A vibrating screw rail throws alike over its whole length only if the mass that swings against it has its centre on the line of throw, and for that a weight of about 0.63 kg is needed behind the hopper, centred 82 mm above the deck and 5 mm left of the rail's middle plane. It is carried by the end of a bar, 12 mm wide and 30 mm high, which lies 11 to 23 mm right and 14 to 44 mm above the deck, and by two rubber buffers 10 mm across, 44 mm either side of the middle and 6 mm behind the bar's end, whose 10 mm M4 studs point up from height 14. Screw heads end 3 mm in front of the bar's end and the hood's back is 18 mm behind it; the weight swings 0.033 mm each way at 120 Hz at work and 0.083 mm at the most, which makes 0.63 x (2π x 120)² x 0.000083 = 30 N, in dry air, and 1,200 are made a year.

The weight must be heavy, high and thin, so I cut it by laser from 12 mm steel plate, S235, and zinc plate it. With 4 mm screw heads it takes 16 of the 18 mm behind the bar.

The outline puts the mass where it is wanted. A foot 100 mm wide and 12 mm high spans both buffers and takes their full studs. A neck 25 mm wide rises behind the bar, and at 84 to 136 mm a head reaches out to 52 mm left. This brings the centre up to 82 mm and over to the left, although the bar is on the right.

The swing bends the neck most just above the bar: 23 N x 57 mm / 600 mm³ = 2 MPa, so 12 mm is ample. Inside corners have a 5 mm radius.

Two 4.5 mm holes, 16 mm apart in height, take the screws into the bar, and the buffers' M4 threads go right through the foot.

CAD program (build123d, mm):

```python
"""Counterweight."""

from build123d import *

CLEAR = {1.6: 1.8, 2: 2.4, 2.5: 2.9, 3: 3.4, 4: 4.5}  # clearance holes
SOLE_T = 4
BUFFER_H = 10
MASS_LOW = SOLE_T + BUFFER_H
SPINE_X = (11, 23)
SPINE_Y = (-30, 168)
SPINE_Z = (MASS_LOW, MASS_LOW + 30)
WEIGHT_T, WEIGHT_FOOT, WEIGHT_NECK, WEIGHT_HEAD_X, WEIGHT_HEAD_Z = 12, (100, 12), (1, 26), -52, (84, 136)
WEIGHT_SCREWS = [(sum(SPINE_X) / 2, SPINE_Z[0] + z) for z in (7, 23)]
FRONT_BUFFERS, REAR_BUFFERS = ([(k * x, y) for k in (-1, 1)] for x, y in ((sum(SPINE_X) / 2, -22), (44, SPINE_Y[1] + WEIGHT_T / 2)))
X = Vector(1, 0, 0)
Y = Vector(0, 1, 0)
Z = Vector(0, 0, 1)
CUT = Mode.SUBTRACT
UP = (Align.CENTER, Align.CENTER, Align.MIN)


def facing(at, way, x_dir=None):
    """The place at a point whose z runs along way."""
    return Location(Plane(origin=at, x_dir=x_dir, z_dir=way))


def across(axis, at=0):
    """The sketch plane across an axis: (y, z) for x, (x, z) for y, (x, y) for z."""
    return {"x": Plane.YZ.offset(at), "y": Plane.XZ.offset(-at), "z": Plane.XY.offset(at)}[axis]


def pull(sketch, axis, span, mode=Mode.ADD):
    extrude(sketch.sketch, amount=span[1] - span[0], dir={"x": X, "y": Y, "z": Z}[axis], mode=mode)


def cornered(corners):
    """Draws an outline of corners (u, v) or (u, v, radius)."""
    Polygon(*[c[:2] for c in corners], align=None)
    for u, v, radius in (c for c in corners if len(c) == 3):
        fillet(vertices().sort_by_distance((u, v, 0))[0], radius)


def prism(axis, span, corners, mode=Mode.ADD):
    """An outline of corners, along an axis."""
    with BuildSketch(across(axis, span[0])) as outline:
        cornered(corners)
    pull(outline, axis, span, mode)


def rods(points, way, d, length, mode=Mode.ADD):
    with Locations(*[facing(p, way) for p in points]):
        Cylinder(d / 2, length, align=UP, mode=mode)


def drill(points, way, d, depth):
    rods(points, way, d, depth, CUT)


with BuildPart() as weight:
    (left, right), (chin, top), foot, shoulder = WEIGHT_NECK, WEIGHT_HEAD_Z, WEIGHT_FOOT[0] / 2, MASS_LOW + WEIGHT_FOOT[1]
    prism("y", (0, WEIGHT_T), [(foot, MASS_LOW), (foot, shoulder, 3), (right, shoulder, 5), (right, top, 3), (WEIGHT_HEAD_X, top, 3), (WEIGHT_HEAD_X, chin, 3),
                               (left, chin, 5), (left, shoulder, 5), (-foot, shoulder, 3), (-foot, MASS_LOW)])
    drill([(x, 0, z) for x, z in WEIGHT_SCREWS], Y, CLEAR[4], WEIGHT_T)
    drill([(x, WEIGHT_T / 2, MASS_LOW) for x, _ in REAR_BUFFERS], Z, 4, WEIGHT_FOOT[1])

result = weight.part
```
